At a glider's tail a 19 mm stainless tube carries the rudder's gear head, and this piece joins the two. The head's front face is 23 mm wide and reaches 15 mm above and 19 mm below the tube's axis. From that axis it has M3 threads 11.5 mm up and 8.5 mm to each side, and one 15 mm straight down, with reamed 3 mm pin holes 14.5 mm down and 7.5 mm to each side. A motor 13 mm across is screwed into the head and passes forward into the tube. The fairing leaves 23.2 mm of width. Outside is the sea at up to 20 bar, inside is air. The tube is joined for good, but the head must come off for service. We make 60 a year.

The tube is stainless, and a weld is the surest permanent seal, so the flange is 316 as well, milled from plate to the outline of the head.

It is 8 mm thick. A socket 4 mm deep takes the tube's end and holds it square for welding. Behind it a 13.5 mm bore passes the motor. The joint to the head is a face seal: a groove from 16 to 20.2 mm across and 1.15 mm deep squeezes a 1.5 mm O-ring by 23%. The sea helps, pressing the joint together with 2.0 x 240 mm² = 480 N at full depth.

Three clearance holes let the M3 screws in from the front. The upper heads sit 2 mm clear of the tube's side, just enough for weld and driver. Two reamed holes hold press-fitted dowels, so the head returns to the same place after service.

The model, in build123d:

```python
"""End flange."""

import math
from dataclasses import dataclass
from build123d import *

AFT = (0, 0, 1)
INCH = 25.4
UNC6, UNF10, UNC4, UNF716 = 3.5, 4.83, 6.35, 11.11  # major diameters of 6-32, 10-32, 1/4-20 and 7/16-20
PITCH = {2: 0.4, 3: 0.5, 4: 0.7, 5: 0.8, 6: 1, 8: 1.25, 10: 1.5, UNC6: INCH / 32, UNF10: INCH / 32, UNC4: INCH / 20, UNF716: INCH / 20}
DRILL_POINT, LEAD_IN = 118, 60


@dataclass
class Holes:
    """Holes of one size. spots: (mouth, way in) of each. kind: drill, ream, tap, or flat (flat-bottomed)."""

    spots: list
    d: float
    depth: float
    kind: str = "drill"
    blind: bool = False
    pitch: float = 0
    head: tuple = ()  # counterbore: diameter, depth
    sink: float = 0  # diameter of a 90 degree countersink
    lead: float = 0  # diameter of a 60 degree lead-in for an O-ring

    def __post_init__(self):
        if self.kind == "tap":
            self.pitch = self.pitch or PITCH[self.d]

    @property
    def drill_d(self):
        return round((self.d - self.pitch) * 20 + 0.01) / 20 if self.kind == "tap" else self.d

    @property
    def drill_depth(self):
        return self.depth + 2 * self.pitch * self.blind

    def section(self):
        r, core = self.d / 2, self.drill_d / 2
        if self.head:
            mouth = [(self.head[0] / 2, 0), (self.head[0] / 2, self.head[1]), (r, self.head[1])]
        elif self.lead:
            mouth = [(self.lead / 2, 0), (r, (self.lead / 2 - r) / math.tan(math.radians(LEAD_IN / 2)))]
        else:
            mouth = [(self.sink / 2, 0), (r, self.sink / 2 - r)] if self.sink else [(r, 0)]
        run_out = [(core, self.depth), (core, self.drill_depth)] if self.blind and self.pitch else []
        point = core / math.tan(math.radians(DRILL_POINT / 2)) if self.blind and self.kind != "flat" else 0
        return [(0, 0), *mouth, (r, self.depth), *run_out, (0, self.drill_depth + point)]

    def seats(self, lift=0):
        """Where the head of a screw bears in each hole."""
        sunk = self.head[1] if self.head else 0
        return [Plane(Vector(p) + Vector(way) * (sunk - lift), z_dir=-Vector(way)).location for p, way in self.spots]

    def threads(self):
        return [thread(self.d, p, tuple(Vector(p) + Vector(way) * self.depth), self.pitch, male=False) for p, way in self.spots]


def axial(points, z, way=AFT):
    return [((x, y, z), way) for x, y in points]


def mirrored(half):
    """A whole outline from its starboard half."""
    return [*half, *[(-p[0], *p[1:]) for p in reversed(half)]]


def thread(d, start, end, pitch=0, male=True):
    ends = [[0, 0, e] if isinstance(e, (int, float)) else list(e) for e in (start, end)]
    return {"male": male, "d": d, "pitch": pitch or PITCH[d], "from": ends[0], "to": ends[1]}


def outline(points, plane=Plane.XY):
    """A polygon; a third number rounds that corner."""
    with BuildSketch() as sketch:
        Polygon(*[p[:2] for p in points], align=None)
        for u, v, radius in (p for p in points if len(p) == 3):
            fillet(sketch.vertices().sort_by_distance((u, v, 0))[0], radius)
    face = sketch.sketch.face()
    return plane * (face if face.normal_at().Z > 0 else -face)


def half_section(outside, inside=()):
    """The face between an outer and an inner profile, or the axis, to be revolved about z."""
    inside = list(inside) or [(0, outside[0][1]), (0, outside[-1][1])]
    with BuildSketch(Plane.XZ) as sketch:
        with BuildLine():
            for profile in (outside, inside):
                for a, b in zip(profile, profile[1:]):
                    RadiusArc(a[:2], b[:2], b[2]) if len(b) == 3 else Line(a[:2], b)
            for end in (0, -1):
                if outside[end][:2] != inside[end][:2]:
                    Line(outside[end][:2], inside[end][:2])
        make_face()
    return sketch.sketch


def drill(*sets):
    """Cuts sets of holes from the open part."""
    for holes in sets:
        tool = Solid.revolve(outline(holes.section(), Plane.XZ), 360, Axis.Z)
        with Locations(*[Plane(p, z_dir=way).location for p, way in holes.spots]):
            add(tool, mode=Mode.SUBTRACT)


def steps(*lengths):
    """A stepped profile from (diameter, from z, to z)."""
    return [p for d, z0, z1 in lengths for p in ((d / 2, z0), (d / 2, z1))]


R = 110
CROSS_PIN_D = 3
PIN_HOLE_D = CROSS_PIN_D - 0.02
BOOM_D = 19
HEAD_TOP = 15
HEAD_BOTTOM = -19
HEAD_CORNER_R = 3.5
END_FLANGE_T = 8
END_SOCKET = 4
HEAD_SCREWS = [(8.5, 11.5), (-8.5, 11.5), (0, -15)]  # x and y from the tube's axis
HEAD_PINS = [(7.5, -14.5), (-7.5, -14.5)]
RUDDER_HEAD_OUTLINE = mirrored([(11.5, HEAD_BOTTOM, 1), (11.5, HEAD_TOP, HEAD_CORNER_R)])
END_FLANGE_GROOVE = (16, 20.2, 1.15)
END_FLANGE_HOLES = [Holes(axial([(0, 0)], 0), BOOM_D + 0.2, END_SOCKET, "flat"), Holes(axial([(0, 0)], 0), 13.5, END_FLANGE_T), Holes(axial(HEAD_SCREWS, 0), 3.4, END_FLANGE_T), Holes(axial(HEAD_PINS, 0), PIN_HOLE_D, END_FLANGE_T, "ream")]


def face_groove(groove, z, way):
    """An O-ring groove in a flat face of the open part."""
    inner, outer, depth = groove
    z0, z1 = sorted((z, z + way * depth))
    revolve(half_section(steps((outer, z0, z1)), steps((inner, z0, z1))), Axis.Z, mode=Mode.SUBTRACT)


def point(x, y, z):
    return [-x, z, y + R]


with BuildPart() as flange:
    extrude(outline(RUDDER_HEAD_OUTLINE), END_FLANGE_T)
    face_groove(END_FLANGE_GROOVE, END_FLANGE_T, -1)
    drill(*END_FLANGE_HOLES)

result = flange.part
```
